The electronics body of a tunnel rover is open at the top and needs a removable cover that also carries its cooling fan. Positions are from the centre of the opening, length first.

- The body measures 228 × 124 mm outside. It has 20 mm rails along its long sides and bare 2 mm wall edges at the ends.
- A foam seal lies round the top. Six posts with M5 threads, at 0 and ±105 by ±50 mm, stop its squeeze at 3 mm.
- The posts are clinched into folded and welded sheet, so expect some error in their places.
- The screws have 18 mm washers.
- A 70 mm square fan hangs below the centre on four M4 screws, on a 61.5 mm square, and blows inward. The same screws carry a filter and a drip tray under it. The tray's spout reaches 46 mm to the left of the centre, 4 mm under the rail.
- At the rear, an arm drive stands 122 mm from the centre at the cover's height. From 16 mm above the cover, its hood juts forward to 110 mm from the centre.
- Drips and mud. One a year.

The posts carry the clamping load and set the seal's squeeze, so the cover can be a flat plate without folds. I cut it by laser from 2 mm 5052-H32 and paint it.

It is 232 × 120 mm. The length reaches 2 mm past each end wall, because the seal there bears on a bare sheet edge and needs cover on both sides of it. It still leaves 6 mm to the arm drive at its own height. The drive's hood overhangs the rear end by 6 mm, so the cover doesn't lift straight off: raise it 12 mm, move it 12 mm forward and 5 mm to the right, which also frees the tray's spout from the rail, then lift it out. Along the sides, the wide rails let the plate stay 2 mm inside the body.

The six screw holes are 6 mm for M5, half a millimetre of play a side, which takes up the error of the posts. The washers cover them.

The fan's opening is 62 mm. That leaves about 10 mm of metal between its edge and each 4.5 mm fan hole. The corners have a 3 mm radius.

The part in CadQuery (millimetres):

```python
"""Lid."""

import cadquery as cq

CLEAR = {2: 2.2, 2.5: 2.9, 3: 3.4, 4: 4.5, 5: 5.5, 6: 6.6, 8: 9}
SHEET_T = 2
LID_L = 232
LID_W = 120
LID_R = 3
LID_SCREWS = [(x, y) for x in (-105, 0, 105) for y in (-50, 50)]
FAN_PITCH = 61.5
FAN_OPENING = 62
FAN_SCREWS = [(x * FAN_PITCH / 2, y * FAN_PITCH / 2) for x in (-1, 1) for y in (-1, 1)]

result = (
    cq.Workplane("XY")
    .box(LID_L, LID_W, SHEET_T, centered=(True, True, False))
    .edges("|Z")
    .fillet(LID_R)
    .faces(">Z")
    .workplane(origin=(0, 0, SHEET_T))
    .hole(FAN_OPENING)
    .pushPoints(LID_SCREWS)
    .hole(CLEAR[5] + 0.5)
    .pushPoints(FAN_SCREWS)
    .hole(CLEAR[4])
)
```
